We need a rudder of at least 0.05 m². Take the hinge line as datum, measured upward from where it meets the fuselage's ridge.

The ridge falls 10.6° aft, which is 21.8° above square to the hinge. A level cap closes the fin 522 mm up; the hinge is swept 32.4° from vertical. At the hinge the fin is 31 mm thick on the ridge, where its foot flares, 27 at 40 mm up and 19 at the top. Its skins end 7.4 mm ahead of the hinge, and its post stands 16 mm ahead.

Three hinges sit at 45, 250 and 470 mm, each with a 5 mm shank reaching 28 mm aft of the pin and a 6 mm knuckle. At 150 mm, on the right side, a 4 mm thick lever with a tongue from 8 to 42 mm behind the hinge and 8 deep must be let in.

It swings 25° each way, at up to 180 km/h, with 2.3 N·m of air load. It lives outdoors. Thirty a year.

A solid light wood gives stiffness in torsion without ribs or skins, and 30 a year suits the router. The rudder is cedar, routed from both sides, drilled and painted.

The section is a wedge with a round nose centred on the hinge. The nose radius falls from 13.2 to 9.4 mm, so it follows the fin's thickness above the flare and stays 2.8 mm clear of the post at every angle. The trailing edge is 2 mm thick. One face is flat, and the piece lies on it for routing.

It reaches 134 mm behind the hinge at the foot and 77 at the top, which gives 0.055 m². The lower end runs parallel to the ridge and the upper end parallel to the cap, each with a 4 mm gap. The lower front corner is cut back at 22°.

Notches 10 mm wide free the knuckles, with 5.2 mm bores behind them for the glued shanks. A slot 4.2 mm wide takes the lever.

The part in FreeCAD (millimetres):

```python
"""Rudder, lying on its flat right face (z = 0): x runs aft from the hinge, y up along it from 4.3 above the ridge.
The hinge lies over that face by the nose radius."""

import math
import FreeCAD as App
import Part
from FreeCAD import Vector

BOND = 0.1
SLOT_PLAY = 0.2
TAIL_X = 2490
SPINE_X, SPINE_Z, SPINE_END_Z = 1900, 764, 654  # the spine runs straight from here to the tail
FIN_WALL = 1.0
FIN_TOP_Z = 1136
RUDDER_HINGE = (378, 0.4)
RUDDER_EDGE = (523, 0.275)
FIN_HALF = 12.5
FIN_TAPER = 0.008
RUDDER_HINGES = (45, 250, 470)
RUDDER_LINK = 150
RUDDER_GAP = 4
CAP_GAP = 4
RUDDER_CORNER = 12
RUDDER_CORNER_ANGLE = 22
HORN_TONGUE = (8, 42)
HORN_DEPTH = 8


def sin(degrees):
    return math.sin(math.radians(degrees))


def cos(degrees):
    return math.cos(math.radians(degrees))


def tan(degrees):
    return math.tan(math.radians(degrees))


SPINE_SLOPE = math.degrees(math.atan((SPINE_Z - SPINE_END_Z) / (TAIL_X - SPINE_X)))
HINGE_LEAN = math.degrees(math.atan(RUDDER_HINGE[1]))
RUDDER_SWEEP = SPINE_SLOPE + HINGE_LEAN
FIN = App.Placement(Vector(SPINE_X, 0, SPINE_Z),
                    App.Rotation(Vector(cos(SPINE_SLOPE), 0, -sin(SPINE_SLOPE)),
                                 Vector(sin(SPINE_SLOPE), 0, cos(SPINE_SLOPE)),
                                 Vector(0, -1, 0)))
HINGE_IN_FIN = App.Placement(Vector(RUDDER_HINGE[0], 0, 0), App.Rotation(Vector(0, 0, 1), -HINGE_LEAN))
ALONG_HINGE = FIN * HINGE_IN_FIN


def on_line(line, v):
    return line[0] + line[1] * v


SURFACE_EDGE, HINGE_SHANK, HINGE_REACH, HINGE_NOTCH, HORN_SLOT = 2, 5, (-38, 28), (10, 6), 4.2

foot = RUDDER_GAP / cos(HINGE_LEAN)
start = ALONG_HINGE.multVec(Vector(0, foot, 0))
length = (FIN_TOP_Z - CAP_GAP - start.z) / cos(RUDDER_SWEEP)
low, high = [HINGE_IN_FIN.inverse().multVec(Vector(on_line(RUDDER_EDGE, v), v, 0)) for v in (0, 500)]
ends = (foot, foot + length)
radii = [FIN_HALF + FIN_WALL - 0.3 - FIN_TAPER * y * cos(HINGE_LEAN) for y in ends]
chords = [low.x + (high.x - low.x) * (y - low.y) / (high.y - low.y) for y in ends]
skew = (RUDDER_HINGE[1], tan(RUDDER_SWEEP))
hinges = [y - foot for y in RUDDER_HINGES]
link = RUDDER_LINK - foot


def surface_sizes(y):
    """Nose radius and chord at y, and the angle at which the sloping face leaves the nose."""
    radius, chord = [a + (b - a) * y / length for a, b in (radii, chords)]
    drop = radius - SURFACE_EDGE
    return radius, chord, math.degrees(math.acos(radius / math.hypot(chord, drop)) - math.atan2(drop, chord))


def surface_plan(front, back):
    """The corners of the two ends: the inner one from front to back, and the outer one from back to front."""
    def corner(x, end):
        return (x, end * length + skew[end] * x)

    heel = corner(RUDDER_CORNER, 0)
    return [(front, heel[1] + (heel[0] - front) * tan(RUDDER_CORNER_ANGLE)), heel,
            corner(back, 0), corner(back, 1), corner(front, 1)]


sections = []
for y in (-40, length + 80):
    radius, chord, angle = surface_sizes(y)
    heel, tail, edge, crest, nose = [Vector(x, y, z) for x, z in (
        (0, 0), (chord, 0), (chord, SURFACE_EDGE),
        (radius * cos(angle), radius * (1 + sin(angle))), (-radius, radius))]
    sections.append(Part.Wire([Part.LineSegment(heel, tail).toShape(),
                               Part.LineSegment(tail, edge).toShape(),
                               Part.LineSegment(edge, crest).toShape(),
                               Part.Arc(crest, nose, heel).toShape()]))
piece = Part.makeLoft(sections, True, True)

corners = [Vector(x, y, -50) for x, y in surface_plan(-30, 170)]
plan = Part.Face(Part.makePolygon(corners + corners[:1]))
piece = piece.common(plan.extrude(Vector(0, 0, 100)))

for y in hinges:
    notch = Part.makeBox(HINGE_NOTCH[1] + 30, HINGE_NOTCH[0], 50, Vector(-30, y - HINGE_NOTCH[0] / 2, 0))
    upright = [e for e in notch.Edges if e.BoundBox.ZLength > 49]
    piece = piece.cut(notch.makeFillet(4.5, upright))

r = HORN_SLOT / 2
middle = sum(HORN_TONGUE) / 2
reach = (HORN_TONGUE[1] - HORN_TONGUE[0] + HORN_SLOT + SLOT_PLAY) / 2
x1, x2 = middle - reach + r, middle + reach - r
slot = Part.Wire([
    Part.LineSegment(Vector(x1, link - r, 0), Vector(x2, link - r, 0)).toShape(),
    Part.Arc(Vector(x2, link - r, 0), Vector(x2 + r, link, 0), Vector(x2, link + r, 0)).toShape(),
    Part.LineSegment(Vector(x2, link + r, 0), Vector(x1, link + r, 0)).toShape(),
    Part.Arc(Vector(x1, link + r, 0), Vector(x1 - r, link, 0), Vector(x1, link - r, 0)).toShape()])
piece = piece.cut(Part.Face(slot).extrude(Vector(0, 0, HORN_DEPTH + SLOT_PLAY)))

# the hinge's own line in the piece, and the way from it to the trailing edge
axis = Vector(0, length, radii[1] - radii[0]).normalize()
aft = Vector(chords[0], 0, SURFACE_EDGE / 2 - radii[0])
aft = aft - axis * aft.dot(axis)
for y in hinges:
    piece = piece.cut(Part.makeCylinder(HINGE_SHANK / 2 + BOND, HINGE_REACH[1] + 1,
                                        Vector(0, 0, radii[0]) + axis * y, aft))

result = piece
Part.show(result)
```
